Closes the pressure end of an air cylinder and stops the piston on its return. Distances run rearward from the plane where the piston's cushion comes to rest.

- Cushion: pads between 46 and 62 mm diameter, pressed on by an 85 N spring.
- Screw head in the piston's middle: 17.5 mm diameter, reaching 4.0 past the plane. Its 20 mm washer stays in front of the plane.
- Body: 80 mm bore to 1.85, then a 30° cone out to 81 mm.
- Air enters through the bore wall, up to 2.2, and must reach the piston.
- Seal: O-ring 77 x 2 in the 81 mm bore.
- Circlip: front face at 8.5, lugs reaching in to 67 mm diameter.
- Body ends at 14; stay inside it.
- 10 bar, so 5.2 kN on the circlip. Keep it light. Damp, -20 to 80 °C. 3,000 a year.

I turn it from 6061 and anodise it; at about 51 cm³ it weighs 137 g, against 399 g in steel.

A 72 mm boss, 2 mm high, meets the cushion. Round it stays a ring 4 mm wide where the air comes in. The rim behind it is 80.9 mm across and 6.5 mm thick, up to the circlip, with a cone at its front edge to match the body's.

The O-ring groove lies behind the air inlet. Its 77.7 mm floor leaves 1.65 mm for a 2 mm cord, a squeeze of 17.5%.

A 22 mm recess clears the screw head by 1.5 mm at its floor. That leaves 8 mm of metal in the middle. Taken as a plate of that thickness all over, held at its rim, it sees 1.24 x 1 x 40.5²/8² = 32 MPa at 10 bar. The 56.4 mm rear boss supplies that thickness, passes inside the circlip's lugs and ends 0.5 mm inside the body.

CAD program (OpenSCAD, mm):

```openscad
// Rear cover. The rim's inner face on z = 0, the cushion's stop toward +Z.
//
// The plane where the cushion comes to rest is z = 2. A size that ends in _AT is a depth
// behind the body's front face, 44 mm in front of that plane.

$fn = 192;

BORE = 80;
STROKE = 10;
LEAD = 0.5;  // lead-in chamfer
SEAL_ANGLE = 30;  // lead-in that a seal passes
LENGTH = 58;
SEAT_D = 81;
REAR_CLIP_AT = 52.5;
BOSS_D = 56.4;
BOSS_ROOT_R = 1;
BOSS_SUNK = 0.5;
CAP_END_AT = 14;
PISTON_L = 18;
PAD_H = 1;
PISTON_AT = CAP_END_AT + STROKE + PAD_H;
// the rear cushion lands on this boss; the air comes in round it
STOP_D = 72;
STOP_H = 2;
COVER_AT = PISTON_AT + PISTON_L + PAD_H + STOP_H;
COVER_RIM = REAR_CLIP_AT - COVER_AT;
COVER_L = LENGTH - BOSS_SUNK - COVER_AT;
COVER_PLAY = 0.1;
COVER_CONE = (SEAT_D - COVER_PLAY - BORE) / 2 / tan(SEAL_ANGLE);
COVER_RECESS_D = 22;
COVER_RECESS_L = 3.5;
BIG_GROOVE_D = 77.7;
BIG_GROOVE_IN = 2.2;
BIG_GROOVE_W = 2.7;

rim = (SEAT_D - COVER_PLAY) / 2;

// Half section of a ring round the Z axis.
module ring_section(inner_d, outer_d, z0, z1) {
    translate([inner_d / 2, z0])
        square([(outer_d - inner_d) / 2, z1 - z0]);
}

// Half section through the Z axis, from (radius, z) corners.
module cover_section() {
    polygon(concat(
        [
            [0, -COVER_RECESS_L],
            [COVER_RECESS_D / 2, -COVER_RECESS_L],
            [COVER_RECESS_D / 2, STOP_H - LEAD],
            [COVER_RECESS_D / 2 + LEAD, STOP_H],
            [STOP_D / 2 - LEAD, STOP_H],
            [STOP_D / 2, STOP_H - LEAD],
            [STOP_D / 2, 0],
            [BORE / 2, 0],
            [rim, -COVER_CONE],
            [rim, -COVER_RIM]
        ],
        // fillet at the boss's root
        [for (i = [0 : 16]) let (a = 90 + 90 * i / 16)
            [BOSS_D / 2 + BOSS_ROOT_R * (1 + cos(a)),
             -COVER_RIM - BOSS_ROOT_R * (1 - sin(a))]],
        [
            [BOSS_D / 2, -COVER_L + LEAD],
            [BOSS_D / 2 - LEAD, -COVER_L],
            [0, -COVER_L]
        ]
    ));
}

rotate_extrude()
    difference() {
        cover_section();
        ring_section(BIG_GROOVE_D, SEAT_D, -BIG_GROOVE_IN - BIG_GROOVE_W, -BIG_GROOVE_IN);
    }
```
